- Carries exhaust from a wafer-cleaning chamber to the cabinet's rear, where the site's 50.8 mm line joins.
- Datum: the centre of its upper end, which butts against a vertical plastic stub, 50.8 outside. A rubber sleeve covers 25 mm of each, held by hose clips.
- The outlet is horizontal and points rearward, 153 below the datum. It ends at the cabinet's rear face, 447 back.
- On the way it passes through a steel wall, 1.5 thick, whose outer face is 409 back.
- A gauge connection is needed 40 below the datum, facing rearward. Two vent connections are needed at 278 and 318 back, facing right. Each is an M5 boss, 10 in diameter.
- Flow is estimated at 51 m³/h, with mist of water, dilute ammonia and isopropanol.
- Build rate: 25 a year.

The route has one corner, so I bend the duct from a single 316L tube, 50.8 x 2, over a mandrel. Between the sleeve and the rear wall, solvent mist then meets no joint but the three welded bosses, and the tube's own end is the site connection, 38 mm outside the wall.

The bend radius is 100 mm, about twice the diameter. It leaves 53 mm of straight tube at the top. The sleeve takes 25 of that, and the gauge's hole lies between 35 and 45, still on the straight. A radius above 108 would carry the bend into that hole.

Three 10.1 mm holes take the bosses, which are welded in; an M5 thread cut in the 2 mm wall would have only two and a half turns. The 46.8 mm bore passes the flow at 0.0142 m³/s / 0.00172 m² = 8 m/s. The tube is welded to the rear wall, which carries it.

The model, in CadQuery:

```python
"""Exhaust duct."""

import cadquery as cq

STOUT = 2
DEPTH = 889
AXIS_Y = 292
WELD_PLAY = 0.1
EXHAUST_AT = (-30, 150)
EXHAUST_D = 50.8
EXHAUST_Z = 742
EXHAUST_BEND = 100
EXHAUST_TAP_Z = 855
TAP_BOSS = (10, 8)
STUB_Z = 895
DUCT_VENT_Y = {"ejector vent": 720, "canister vent": 760}

DUCT_DROP = EXHAUST_Z - STUB_Z
DUCT_LENGTH = DEPTH - AXIS_Y - EXHAUST_AT[1]

run = (
    cq.Workplane("YZ")
    .moveTo(0, 0)
    .lineTo(0, DUCT_DROP + EXHAUST_BEND)
    .tangentArcPoint((EXHAUST_BEND, DUCT_DROP), relative=False)
    .lineTo(DUCT_LENGTH, DUCT_DROP)
)

duct = (
    cq.Workplane("XY")
    .circle(EXHAUST_D / 2)
    .circle(EXHAUST_D / 2 - STOUT)
    .sweep(run)
)

tap_hole = (
    cq.Workplane("XZ")
    .center(0, EXHAUST_TAP_Z - STUB_Z)
    .circle((TAP_BOSS[0] + WELD_PLAY) / 2)
    .extrude(-EXHAUST_D)
)

vent_holes = (
    cq.Workplane("YZ")
    .pushPoints([(y - AXIS_Y - EXHAUST_AT[1], DUCT_DROP) for y in DUCT_VENT_Y.values()])
    .circle((TAP_BOSS[0] + WELD_PLAY) / 2)
    .extrude(EXHAUST_D)
)

result = duct.cut(tap_hole).cut(vent_holes)
```
